This shaft takes the torque of a prosthetic hand's two-speed unit, up to 0.83 N m either way, to a helical pinion. Heights are along its axis from the seat of the larger bearing.

- Bearings: 5 mm bore from 0 to 3 (inner ring 6.9 mm outside), and 4 mm bore from 7.65 to 10.65.
- Pinion: hexagonal bore, 4.2 mm across flats, from 3 to 7.
- Below, from −7.9 to −1.7, a coiled spring lines a cup's 16 mm bore; its inside radius is 6.48. Its two tangs point inward, their facing sides 2.43 mm inside rays at ±55°. The shaft must push either tang, with 0.3 mm of play.
- Clutch parts fill the middle: 10 mm across up to −3.8, then a nut 7 mm across flats up to −2 and the hub's 5 mm end up to −1.85.
- Beyond the tangs, the spring's driver fills the gap between clutch and spring, from radius 5.15 to 6.35 and up to −1.75.
- The cup's mouth is at −0.5, and the shaft should centre it.

Grease-filled. 250 a year.

Clutch parts occupy the centre, so the torque has to enter off the axis. A single lug hangs from a flange into the gap between clutch and spring, from radius 5.15 to 6.43. Its sides run parallel to the tangs with 0.3 mm of play. Its back clears the coil by only 0.05 mm, so that the lug leans on the coil under load. Where the lug's inner face meets the flange, a radius of 1.5 mm eases the corner.

The flange is 15.94 mm across and centres the cup with 0.06 mm of play. Above it a 6.2 mm shoulder meets only the bearing's inner ring.

A hexagon 4.16 mm across flats drives the pinion without a key. At that section 0.83 N m gives about 60 MPa in torsion. The steel is 42CrMo4, bought tempered: the shaft is turned, then lug and hexagon are milled, and no hardening follows to bend it.

CAD program (build123d, mm):

```python
"""Output shaft, along Z. The seat of the larger bearing is at z = 11.2."""

import math
from build123d import *

RUN = 0.04
CUT = Mode.SUBTRACT


def polar(radius, angle, centre=(0, 0)):
    return centre[0] + radius * math.cos(math.radians(angle)), centre[1] + radius * math.sin(math.radians(angle))


def bearing_of(start, end):
    return math.degrees(math.atan2(end[1] - start[1], end[0] - start[0]))


def ring_of(count, radius, first=0):
    return [polar(radius, first + k * 360 / count) for k in range(count)]


OUTPUT_BOSS = (20.6, 13.4)
OUTPUT_RINGS, CAP_RINGS = (5, 11, 3, 6.9, (12.5, 0.8)), (4, 10, 3, 6)
COIL_STOCK = 0.08
TANG_HALF, TANG_BEND = 55, 1.1  # degrees from the lug's middle, with the coil in its bore; radius in wire depths
DRIVEN_PLAY = 0.3
SHIFT_BORE = 16
SHIFT_WIRE = (1.6 - COIL_STOCK, 0.7)
SHIFT_LUGS = (5.15, 6.35)
CLUTCH = (3.3, 4, 4.9, 7.4, 9.35)  # hub's end, driver's two faces, nut, hub's other end
OUTPUT_FLANGE = (9.55, 10.8)
OUTPUT_BEARING = OUTPUT_BOSS[1] + OUTPUT_RINGS[4][1]
PINION_SIDES = (14.5, 18.2)
CAP_BEARING = 18.85
PINION_HEX = 4.2


def upward(edges):
    face = Face(Wire(edges))
    return face if face.normal_at().Z > 0 else -face


def wrap(circles, z=0, grow=0):
    """The outline of a band laid anticlockwise round circles (x, y, r); r = 0 is a corner, r < 0 a hollow."""
    circles, runs, edges = [(x, y, r + grow) for x, y, r in circles], [], []
    for a, b in zip(circles, circles[1:] + circles[:1]):
        way = bearing_of(a, b) + math.degrees(math.asin(max(-1, min(1, round((a[2] - b[2]) / math.dist(a[:2], b[:2]), 12)))))
        runs.append((Vector(*polar(a[2], way - 90, a), z), Vector(*polar(b[2], way - 90, b), z), Vector(*polar(1, way))))
    for (start, end, way), (onward, _, _) in zip(runs, runs[1:] + runs[:1]):
        if (end - start).length > 1e-4:
            edges.append(Edge.make_line(start, end))
        if (onward - end).length > 1e-4:
            edges.append(Edge.make_tangent_arc(end, way, onward))
    return upward(edges)


def outline(corners, z=0):
    """A polygon, anticlockwise, with a radius at each corner (x, y, r)."""
    circles = []
    for before, (x, y, r), after in zip(corners[-1:] + corners[:-1], corners, corners[1:] + corners[:1]):
        way = bearing_of(before, (x, y))
        turn = (bearing_of((x, y), after) - way + 180) % 360 - 180
        r = math.copysign(r, turn)
        circles.append((*polar(r / math.cos(math.radians(turn / 2)), way + 90 + turn / 2, (x, y)), r))
    return wrap(circles, z)


def fan(inner, outer, middle, half, z=0):
    """A sector of a ring."""
    arcs = [[Vector(*polar(r, middle + turn), z) for turn in (-half, 0, half)] for r in (outer, inner)]
    return upward([Edge.make_three_point_arc(*arcs[0]), Edge.make_line(arcs[0][2], arcs[1][2]), Edge.make_three_point_arc(*arcs[1][::-1]), Edge.make_line(arcs[1][0], arcs[0][0])])


def regular(sides, across, z=0):
    return outline([(*p, 0) for p in ring_of(sides, across / 2 / math.cos(math.pi / sides), 45 * (sides == 4))], z)


def contour(profile):
    """A turned profile of (diameter, z) or (diameter, z, chamfer), as points (radius, z)."""
    corners, points = [(p[0] / 2, p[1]) for p in profile], []
    for k, (corner, given) in enumerate(zip(corners, profile)):
        sides = (corners[k - 1], corners[(k + 1) % len(corners)])
        points += [polar(given[2], bearing_of(corner, side), corner) for side in sides] if len(given) > 2 else [corner]
    return points


def half_section(profile):
    return Face(Wire.make_polygon([(r, 0, z) for r, z in contour(profile)]))


def tang_side(wire, side):
    """How far a tang's face lies off its ray: side is 1 toward the driven lug, -1 toward the driver."""
    return (TANG_BEND + side / 2) * wire[0]


def between_tangs(offset, z):
    """The wedge whose two sides run along the tangs, so far off their rays."""
    apex = (offset / math.sin(math.radians(TANG_HALF)), 0)
    return outline([(*apex, 0), *[(*polar(12, turn, apex), 0) for turn in (-TANG_HALF, 0, TANG_HALF)]], z)


OUTPUT_SHOULDER, HEX_END, OUTPUT_END = (6.2, OUTPUT_BEARING - OUTPUT_RINGS[2]), PINION_SIDES[1] - 0.05, CAP_BEARING + CAP_RINGS[2]
LUG_BACK, LUG_ROOT = SHIFT_BORE / 2 - SHIFT_WIRE[0] - 0.05, 1.5  # radii of the output's lug: under load its back leans on the inside of the coil, and its root is rounded
OUTPUT_SHAFT = [(0, CLUTCH[0]), (2 * LUG_BACK, CLUTCH[0]), (2 * LUG_BACK, OUTPUT_FLANGE[0]), (SHIFT_BORE - 0.06, OUTPUT_FLANGE[0]),
                (SHIFT_BORE - 0.06, OUTPUT_FLANGE[1], 0.15), (OUTPUT_SHOULDER[0], OUTPUT_FLANGE[1]),
                OUTPUT_SHOULDER, (OUTPUT_RINGS[0], OUTPUT_SHOULDER[1]), (OUTPUT_RINGS[0], HEX_END, 0.35),
                (CAP_RINGS[0], HEX_END), (CAP_RINGS[0], OUTPUT_END, 0.2), (0, OUTPUT_END)]

with BuildPart() as shaft:
    revolve(half_section([(0, OUTPUT_FLANGE[0]), *OUTPUT_SHAFT[3:]]), Axis.Z)
    with BuildSketch(Plane.XY.offset(CLUTCH[0])):
        add(fan(SHIFT_LUGS[0], LUG_BACK, 0, TANG_HALF))
        add(between_tangs(tang_side(SHIFT_WIRE, 1) + DRIVEN_PLAY, 0), mode=Mode.INTERSECT)
    extrude(amount=OUTPUT_FLANGE[0] - CLUTCH[0])
    fillet(shaft.edges().filter_by(GeomType.CIRCLE).filter_by(lambda edge: abs(edge.radius - SHIFT_LUGS[0]) < 0.01).sort_by(Axis.Z)[-1], LUG_ROOT)
    with BuildSketch(Plane.XY.offset(OUTPUT_BEARING)):
        Circle(4)
        add(regular(6, PINION_HEX - RUN), mode=CUT)
    extrude(amount=PINION_SIDES[1] - OUTPUT_BEARING, mode=CUT)

result = shaft.part
```
